Guard hoops on a drone pivot at their ends, and the lower ones are also its landing legs. This side plate links the clamp on a hoop's leg to the pivot and stops the hoop at its working angle. Datum: pivot axis, x along the leg, seen from outside.

- Pivot: a bought flanged bush, 8 mm outside, 4 mm long with its 1 mm flange, inserted from outside.
- Clamp: M3 bolts at (10, ±14) and (30, ±14).
- Fixed stop post, 6 mm in diameter, at (6.5, -25.4) when the hoop rests on it. The push through the contact is 26° from y. The hoop swings 30° away from the post.
- Axial room, clamp to outer plate: 5 mm, bush flange included.
- Landing: 262 N at the stop, about 235 N at the pivot.
- Grit and damp. 120 a year.

Everything lies in one plane, so the cheek is a flat laser-cut plate. Its thickness is 3 mm, the length of the bush below its flange. Cheek and flange then take 4 of the 5 mm.

A 7 mm wide flat heel reaches out to the post, square to the push at 26°, so the post can't slide off the edge. The push passes 17 mm to one side of the pivot. That lever is what stops the hoop, and the cheek carries its moment, 262 N x 17 mm = 4.5 N m, to the clamp's bolts. The pivot's 235 N on a 6 x 4 mm bush is about 10 MPa. 7075-T6 keeps the heel from denting under repeated landings.

The laser leaves the seat undersize, and it is reamed to 8 mm for a press fit. A 1 x 45° chamfer on the outer face clears the root of the bush's flange, which gives the cheek a hand. Round ears of 3.6 mm radius back the four 3.2 mm bolt holes, and the pivot end is a 7.5 mm radius lobe.

The model, in OpenSCAD:

```openscad
// Plain cheek.

$fn = 96;

M3_FREE = 3.2;
POST_D = 6;
PIVOT = [14, 20];  // from the axis of the drone's arm that carries the hinge, as is STOP_POST
HOOP_ANGLE = 26;
HOOP_CLAMP_PITCH = 28;
HOOP_CLAMPS = [10, 30];
CHEEK_T = 3;
CHEEK_LOBE = 7.5;
CHEEK_EAR = 3.6;
BUSH_D = 8;
BUSH_WALL = 1;
STOP_POST = [31, 0];
HEEL_W = 7;
eps = 0.01;

side = HOOP_CLAMP_PITCH / 2;
near = HOOP_CLAMPS[0];
far = HOOP_CLAMPS[1];
CHEEK_BOLTS = [for (t = HOOP_CLAMPS, k = [1, -1]) [t, k * side]];

// A point of the hinge, on the cheek of a hoop that stands on its stop.
function on_cheek(x, y) =
    let (p = [x, y] - PIVOT, c = cos(HOOP_ANGLE), s = sin(HOOP_ANGLE))
    [p[0] * c + p[1] * s, p[1] * c - p[0] * s];

heel = [for (k = [-1, 1]) on_cheek(STOP_POST[0] + k * HEEL_W / 2, POST_D / 2)];

module holes(points, d) {
    for (p = points) translate(p) circle(d = d);
}

// The lead-in of a bore, downwards from z = 0.
module mouth(d, size) {
    translate([0, 0, -size - eps])
        cylinder(h = size + 2 * eps, r1 = d / 2 - eps, r2 = d / 2 + size + eps);
}

module cheek_sketch() {
    difference() {
        union() {
            polygon([
                [0, CHEEK_LOBE], [0, -CHEEK_LOBE], [near - 3, -side - 2],
                heel[0], heel[1],
                [far + 2, -side - 2], [far + 2, side], [near - 3, side]
            ]);
            circle(CHEEK_LOBE);
            for (p = CHEEK_BOLTS) translate(p) circle(CHEEK_EAR);
        }
        holes(CHEEK_BOLTS, M3_FREE);
        holes([[0, 0]], BUSH_D);
    }
}

difference() {
    linear_extrude(CHEEK_T, center = true) cheek_sketch();
    translate([0, 0, CHEEK_T / 2]) mouth(BUSH_D, BUSH_WALL);
}
```
